Inside a robot's hull one shelf carries the drive electronics, about 2 kg, and is fitted out as a unit before it goes in, then wired in place. With y backwards from the hull's middle, it rests on two cross tubes 25.4 mm wide at y -105 and 290, each with M4 threads at x ±38. It holds two servo drives (84 x 140) at (±90, 205), converters (58 x 110) at (0, 205) and (-15, 45), a contactor (50 x 56) at (76, 350) and a fuse block (138 x 70) at (-20, 350), each by two M4 screws through 3.5 mm ears at opposite corners (-x at the front, +x at the back), 10 mm in from the sides and 6 mm beyond the ends, and a circuit board on M3 spacers at (72 ±45, -45 ±30). Motor cables rise at x ±91 to ±119, y 60 to 66. The way in is a deck opening of 280 x 532 mm; 50 a year are built.

The units need screws from above, because nobody can reach a nut once the shelf is in. So the plate must be thick enough to tap: 4.76 mm of 5052 aluminium gives M4 more than its own diameter of thread. It is laser-cut flat, and the M4 and M3 holes are then tapped.

The deck opening sets the outline. At 272 by 520 mm the shelf passes it with 4 mm at each side and 6 at each end.

Ahead of the servo drives the plate is cut back to x ±52 so that the motor cables can come up beside it. On one side it widens again in front of y 0, as a tongue for the circuit board. Behind the rear tube it narrows to 208 mm, which still holds the contactor and fuse block.

The four holes for the screws into the tubes are 5.2 mm for M4, which gives 0.6 mm each way to find threads in welded tubes. Two of the servo drives' tapped holes, at (-58, 281) and (122, 281), also lie over the rear tube, so their screws must not come through the plate: M4x8 goes 4.5 mm into its 4.76.

CAD program (build123d, mm):

```python
"""Shelf."""

import math
from build123d import *

Y = Vector(0, 1, 0)
Z = Vector(0, 0, 1)
CUT = Mode.SUBTRACT
T48 = 4.76


def grid(us, vs):
    return [(u, v) for u in us for v in vs]


CROSS_TUBES = (-105, 290)
SHELF_SCREWS = grid((-38, 38), CROSS_TUBES)
BOARDS = {"Vehicle board": (100, 70, grid((-45, 45), (-30, 30))), "Payload board": (130, 70, grid((-60, 60), (-30, 30))),
          "Head board": (100, 48, grid((-45, 45), (-19, 19))), "Lamp board": (120, 20, grid((-54, 54), (0,)))}
VEHICLE_BOARD = (72, -45)
UNITS = {
    "Servo drive": ((84, 140, 36), {"motor": ("MR60", (14, -70, 20), -Y), "feedback": ("Micro-Fit 2x5", (-14, -70, 20), -Y), "power": ("XT60", (-20, -45, 36), Z), "control": ("JST XH 5", (20, -45, 36), Z)}),
    "Fuse block": ((138, 70, 32), {name: ("screw", (x, y, 32), Z) for y, row in ((-24, ("battery", "drive 1", "deck", "head", "converter", "drive 2")), (24, ("isolator", None, "chopper", "contactor", None, "charge")))
                                   for x, name in zip(range(-55, 56, 22), row) if name}),
    "Contactor": ((50, 56, 50), {"main": ("screw", (-10, 0, 50), Z), "coil": ("JST XH 4", (15, 0, 50), Z)}),
    "Brake chopper": ((60, 80, 30), {"bus": ("screw", (0, -40, 20), -Y)}),
    "Converter": ((58, 110, 30), {"in": ("pluggable 5.08 2", (-14, -35, 30), Z), "out": ("pluggable 5.08 2", (14, -35, 30), Z)}),
    "Computer": ((150, 105, 62), {"hdmi": ("HDMI", (-55, 38, 62), Z), "usb 1": ("USB-A", (-25, 38, 62), Z), "usb 2": ("USB-A", (5, 38, 62), Z), "lan": ("RJ45", (50, 38, 62), Z),
                                  "usb 3": ("USB-A", (50, -38, 62), Z), "power": ("Micro-Fit 2x3", (-40, -38, 62), Z)}),
    "Router": ((110, 70, 45), {**{f"lan {k + 1}": ("RJ45", (x, y, 45), Z) for k, (x, y) in enumerate(grid((-35, -10), (18, -18)))}, "aerial": ("SMA", (40, 18, 45), Z), "power": ("Micro-Fit 2x1", (35, -18, 45), Z)}),
    "Lidar interface": ((70, 50, 28), {"lidar": ("push-pull 8", (18, -10, 28), Z), "lan": ("RJ45", (-18, 10, 28), Z), "power": ("Micro-Fit 2x1", (18, 14, 28), Z)}),
}
UNITS["Base converter"] = UNITS["Head converter"] = UNITS["Converter"]
ON_SHELF = [("Servo drive", -90, 205), ("Servo drive", 90, 205), ("Base converter", 0, 205), ("Head converter", -15, 45), ("Contactor", 76, 350), ("Fuse block", -20, 350)]


def outline(points, r=0):
    """A face through the corners (u, v) or (u, v, radius)."""
    corners, edges = [], []
    for k, p in enumerate(points):
        here, radius = Vector(p[:2]), p[2] if len(p) > 2 else r
        a, b = ((Vector(q[:2]) - here).normalized() for q in (points[k - 1], points[(k + 1) % len(points)]))
        if radius:
            half = math.acos(a.dot(b)) / 2
            corners.append([here + a * radius / math.tan(half), here + (a + b).normalized() * (radius / math.sin(half) - radius), here + b * radius / math.tan(half)])
        else:
            corners.append([here])
    for before, corner in zip(corners[-1:] + corners, corners):
        if (corner[0] - before[-1]).length > 1e-6:
            edges.append(Edge.make_line(before[-1], corner[0]))
        if len(corner) == 3:
            edges.append(Edge.make_three_point_arc(*corner))
    return Face(Wire(edges))


def pad(faces, start, end, plane=Plane.XY, mode=Mode.ADD):
    """Extrudes sketches on the plane, from start to end along its normal."""
    faces = faces if isinstance(faces, list) else [faces]
    extrude([plane.offset(start).location * f for f in faces], end - start, dir=plane.z_dir, mode=mode)


def pins(d, start, end, spots=((0, 0),), plane=Plane.XY, mode=Mode.ADD):
    pad([Pos(*p) * Face(Wire.make_circle(d / 2)) for p in spots], start, end, plane, mode)


def holes(d, start, end, spots=((0, 0),), plane=Plane.XY):
    pins(d, start, end, spots, plane, CUT)


def shifted(spots, by):
    return [(u + by[0], v + by[1]) for u, v in spots]


def ears(name):
    """A cased unit's two fixing holes."""
    w, l, _ = UNITS[name][0]
    return [(10 - w / 2, -l / 2 - 6), (w / 2 - 10, l / 2 + 6)]


with BuildPart() as part:
    front, rear = CROSS_TUBES[0] - 13, CROSS_TUBES[1] + 13
    edge = [(52, 116), (136, 116), (136, rear), (104, rear), (104, 402)]  # the motor cables come up ahead of it
    pad(outline([(-52, front), (128, front), (128, 0), (52, 0)] + edge + [(-x, y) for x, y in edge[::-1]], 6), -T48, 0)
    holes(5.2, -T48, 0, SHELF_SCREWS)
    holes(4, -T48, 0, [p for name, *at in ON_SHELF for p in shifted(ears(name), at)])
    holes(3, -T48, 0, shifted(BOARDS["Vehicle board"][2], VEHICLE_BOARD))

result = part.part
```
